- Closes the front of a stepper motor, holds its front bearing and bolts it to the host.
- Datum: the shaft's axis, and the stator's front face as z = 0.
- Host: mounting face at z = 8.5 mm; pilot 38.1 mm, 1.6 mm high; four 5 mm holes on a 47.14 mm square, with M4 nuts behind.
- Stator: 56 mm square with 9 mm corner notches; bore 31.0 mm. The rotor starts 2.7 mm inside the bore, with an air gap of 0.06 mm. No flux may be drawn off it.
- Bearing: 22 mm outside, 7 mm wide, sliding; its spring and shim rest at z = 7.5 mm. The 12.5 mm inner ring turns.
- Shaft: 6.35 mm where it comes out through the front; it turns.
- Coil ends: an octagon 48.8 mm across flats, 33.4 mm inside, up to z = 5.3 mm.
- Four M3 countersunk screws at (16, 23.8) mm, repeated every 90°, flush or below.
- Bearing load: 143 N sideways.
- 200,000 a year.

The air gap decides this part. A spigot of 30.98 mm enters the stator's bore by 2 mm, so the bell can shift only 0.01 mm. It is turned in the same chucking as the 22.015 mm bearing seat. Aluminium keeps the spigot from drawing flux off the rotor close by.

At 200,000 a year I die-cast it in A380, with 1.5° to 3° of draft and 0.4 mm left on the turned faces. In the bearing seat the draft makes that 0.25 mm a side at the mouth and 0.77 mm at the bottom. Strength is no issue: 143 N on a 22 × 7 mm seat is 0.9 MPa.

The eight-sided room for the coil ends is 5.8 mm deep, which clears them by 0.5 mm and leaves a 2.7 mm roof. The flange is 4.8 mm thick, and behind it the body follows the stator's notches, so the nuts have room. The seat's shoulder has a relief of 16.5 mm, 0.5 mm deep. The screws' countersinks are 7.1 mm wide, which sinks the heads below the mounting face.

CAD program (CadQuery, mm):

```python
"""Front bell."""

from math import cos, radians, sin, tan
import cadquery as cq

FLANGE, FLANGE_T, FLANGE_R = 56.4, 4.8, 4.6
MOUNT_PITCH, MOUNT_D, MOUNT_CSK = 47.14, 5.0, 5.8
PILOT_D, PILOT_H = 38.1, 1.6
BODY, SIDE_W, CORNER_R, NOTCH_R = 56.0, 38.0, 1.5, 3.0
REAR_H, FRONT_H = 11.5, 8.5
TIE_X, TIE_Y, TIE_HOLE, TIE_CSK = -16.0, -23.8, 3.4, 7.1
POLES = 8
HALF_POLE = 180 / POLES
SPIGOT_D, SPIGOT_OUT, SPIGOT_IN, LEAD_IN = 30.98, 2.0, 0.3, 0.3  # centres the bell in the stator's bore
SEAT_D = 22.015
FRONT_SEAT = 7.5
DRAFT_OUT, DRAFT_IN, STOCK, CAST_R = 1.5, 3.0, 0.4, 1.0
FRONT_PARTING = 7.2
PARTING_STEP = 0.12
BOSS_D, BOSS_H, RIM_IN_D, GROOVE_D, GROOVE_DEPTH = 25.0, 1.3, 35.6, 31.6, 0.7
SHAFT_HOLE = 9.5  # clears the 6.35 mm shaft
ROOM = 25.0
ROOM_R = 3.0
FRONT_ROOF = 5.8
RELIEF_D, RELIEF_H = 16.5, 0.5  # keeps the seat's shoulder off the inner ring


def slope(degrees):
    return tan(radians(degrees))


def polar(r, degrees):
    return r * cos(radians(degrees)), r * sin(radians(degrees))


def turned(x, y, degrees):
    c, s = polar(1, degrees)
    return x * c - y * s, x * s + y * c


TIES = [turned(TIE_X, TIE_Y, 90 * k) for k in range(4)]
MOUNTS = [turned(MOUNT_PITCH / 2, MOUNT_PITCH / 2, 90 * k) for k in range(4)]


def section(*corners):
    """Half a section to turn about z, from corners (r, z) or (r, z, radius)."""
    points = [c[:2] for c in corners]
    half = cq.Sketch().polygon([*points, points[0]])
    for c in corners:
        if len(c) > 2:
            corner = cq.selectors.NearestToPointSelector((c[0], c[1], 0))
            half = half.vertices(corner).fillet(c[2]).reset()
    return half


def revolved(half):
    """A half section turned about z."""
    return cq.Workplane("XZ").placeSketch(half).revolve(360, (0, 0, 0), (0, 1, 0))


def notched(grow=0.0):
    """The body's outline: a square with its corners notched for the mounting bolts."""
    b, s = BODY / 2 + grow, SIDE_W / 2 + grow
    points = [turned(x, y, 90 * k) for k in range(4) for x, y in ((b, -s), (b, s), (s, s))]
    m = s + 0.1
    notches = cq.selectors.BoxSelector((-m, -m, -1), (m, m, 1))
    return (
        cq.Sketch()
        .polygon([*points, points[0]])
        .vertices(-notches)
        .fillet(CORNER_R + grow)
        .reset()
        .vertices(notches)
        .fillet(NOTCH_R - grow)
        .reset()
    )


def octagon(apothem, radius):
    corner_r = apothem / cos(radians(HALF_POLE))
    points = [polar(corner_r, HALF_POLE * (2 * k + 1)) for k in range(POLES)]
    return cq.Sketch().polygon([*points, points[0]]).vertices().fillet(radius).reset()


def rounded_square(size, radius):
    return cq.Sketch().rect(size, size).vertices().fillet(radius).reset()


def tapered(sketch, z, height, degrees):
    """A level sketch extruded up or down, its sides leaning in by the draft."""
    return cq.Workplane("XY", origin=(0, 0, z)).placeSketch(sketch).extrude(height, taper=degrees)


def coil_room(depth, stock):
    """The eight-sided hollow of a bell above its rim; the hub is set into it afterwards."""
    grow = stock * slope(DRAFT_IN)
    room = tapered(octagon(ROOM + grow, ROOM_R), -stock, depth + stock, DRAFT_IN)
    return room.faces(">Z").edges().fillet(CAST_R)


def hub_section(depth, seat, stock):
    """A bell's hub as cast, from its spigot up to the bell's floor, and the core of its bearing seat."""
    end, r, seat_r = -SPIGOT_OUT - stock, SPIGOT_D / 2 + stock, SEAT_D / 2 - 0.25
    root, core_top = r + (depth - end) * slope(DRAFT_IN), seat + RELIEF_H - stock
    hub = section((0, end), (r, end), (root, depth, CAST_R), (root + 1.5, depth), (root + 1.5, depth + 0.5), (0, depth + 0.5))
    core = section((0, end), (seat_r, end), (seat_r - (seat - end) * slope(DRAFT_IN), seat - stock, CAST_R),
                   (RELIEF_D / 2 - stock, seat - stock), (RELIEF_D / 2 - 2 * stock, core_top), (0, core_top))
    return hub, core


def stack_side_cut(seat):
    """What the lathe takes off a bell's inner side: rim, spigot and bearing seat."""
    r, seat_r, air = SPIGOT_D / 2, SEAT_D / 2, -3.0
    return section((0, air), (FLANGE, air), (FLANGE, 0), (r + 2, 0), (r + 2, SPIGOT_IN), (r, SPIGOT_IN, 0.2), (r, LEAD_IN - SPIGOT_OUT),
                   (r - LEAD_IN, -SPIGOT_OUT), (seat_r + LEAD_IN, -SPIGOT_OUT), (seat_r, LEAD_IN - SPIGOT_OUT), (seat_r, seat, 0.2),
                   (RELIEF_D / 2, seat), (RELIEF_D / 2, seat + RELIEF_H, 0.2), (SHAFT_HOLE / 2, seat + RELIEF_H), (SHAFT_HOLE / 2, 2 * REAR_H), (0, 2 * REAR_H))


def front_bell_casting():
    """The front bell as it leaves the die; z = 0 is the rim that lies on the stack."""
    under, face, top = FRONT_H - FLANGE_T, FRONT_H + STOCK, FRONT_H + PILOT_H + STOCK
    floor, pilot_r = FRONT_H - GROOVE_DEPTH, PILOT_D / 2 + STOCK
    rim_r = RIM_IN_D / 2 + STOCK * (RIM_IN_D - GROOVE_D) / 2 / (PILOT_H + GROOVE_DEPTH)
    hub, core = hub_section(FRONT_ROOF, FRONT_SEAT, STOCK)
    flange = rounded_square(FLANGE, FLANGE_R)
    # Above the parting line the flange steps in, and its edge is round
    crown = rounded_square(FLANGE - 2 * PARTING_STEP, FLANGE_R - PARTING_STEP)
    bell = tapered(crown, FRONT_PARTING, face - FRONT_PARTING, DRAFT_IN).faces(">Z").edges().fillet(CAST_R)
    bell = bell.union(tapered(flange, FRONT_PARTING, under - FRONT_PARTING, DRAFT_OUT))
    grow = (FLANGE - BODY) / 2 - (FRONT_PARTING - under) * slope(DRAFT_OUT)
    bell = bell.union(tapered(notched(grow), under, -under - STOCK, DRAFT_OUT))
    bell = bell.union(revolved(section((0, face), (pilot_r + 0.1, face), (pilot_r, top), (0, top))))
    # Ring groove between the pilot's rim and the middle boss
    bell = bell.cut(revolved(section((0, top), (0, FRONT_H + BOSS_H), (BOSS_D / 2, FRONT_H + BOSS_H, 0.3),
                                     (BOSS_D / 2 + 0.2, floor, 0.8), (GROOVE_D / 2, floor, 2), (rim_r, top))))
    bell = bell.cut(coil_room(FRONT_ROOF, STOCK)).union(revolved(hub)).cut(revolved(core))
    # Cored leads for the mounting holes
    leads = (
        cq.Workplane("XY", origin=(0, 0, under))
        .pushPoints(MOUNTS)
        .circle(MOUNT_D / 2 - 0.25)
        .extrude(face - under, taper=DRAFT_IN)
    )
    return bell.cut(leads)


top, r = FRONT_H + PILOT_H, PILOT_D / 2
bell = front_bell_casting().cut(revolved(stack_side_cut(FRONT_SEAT)))
# Mounting face and pilot of NEMA 23
bell = bell.cut(revolved(section((0, top), (r - LEAD_IN, top), (r, top - LEAD_IN), (r, FRONT_H, 0.2),
                                 (FLANGE, FRONT_H), (FLANGE, top + 2), (0, top + 2))))
bell = (
    bell.copyWorkplane(cq.Workplane("XY", origin=(0, 0, FRONT_H)))
    .pushPoints(MOUNTS)
    .cskHole(MOUNT_D, MOUNT_CSK, 90, FLANGE_T)
    .pushPoints(TIES)
    .cskHole(TIE_HOLE, TIE_CSK, 90, FRONT_H)
)

result = bell
```
